- Holds a fine setting screw inside an aluminium body and takes its thrust. The screw's thread cannot be tapped in the body itself, as no tool reaches there in line.
- Seat: a 6 mm bore, entered from the side of the body, 16.5 mm deep to the cover.
- Setting screw: M3 × 0.35, hardened stainless steel, square to the bore and 3.5 mm from its bottom. It turns dry under 430 N; a knock brings 750 N.
- Lock screw: M3 × 4, brass, from the bore's open end, along its axis. It presses on the setting screw and must not stand proud of the nut.
- Temperature from -20 to 80 °C, no moisture. Quantity: 800 a year.

A round nut slides in from the side and can be turned until its thread lines up with the stack, before the adhesive sets. Its diameter is 5.97 mm, which leaves 0.03 mm for the bond.

Brass C360 runs dry on hardened stainless steel without seizing, and it turns and taps easily.

The length follows from the two screws: 3.5 mm below the fine thread's axis, 1.5 mm to its edge and 4 mm for the lock screw make 9 mm, so the lock screw ends flush. The fine thread crosses the full diameter, nearly 6 mm. At the worst knock the nut, less its 3 mm thread hole, presses on its seat with 750 / (5.97 × 9 - 7.1) = 16 MPa, which aluminium bears easily.

A 0.3 mm chamfer finishes the outer end.

The part in CadQuery (millimetres):

```python
"""Barrel nut. The origin is on the setting screw's axis, 3.5 mm from the bore's bottom; Z points to the bore's open end."""

import cadquery as cq

EDGE = 0.3
LOCK_L = 4
NUT_D, NUT_PLAY, NUT_END = 6, 0.03, 3.5
NUT_L = NUT_END + 3 / 2 + LOCK_L

nut = (
    cq.Workplane("XY", origin=(0, 0, -NUT_END))
    .circle((NUT_D - NUT_PLAY) / 2)
    .extrude(NUT_L)
    .faces(">Z")
    .edges()
    .chamfer(EDGE)
)
nut = nut.cut(cq.Workplane("XZ").circle(3 / 2).extrude(NUT_D, both=True))  # M3 x 0.35
nut = nut.faces(">Z").workplane(origin=(0, 0, 0)).hole(3, LOCK_L + 0.7)  # M3 for the lock screw

result = nut
```
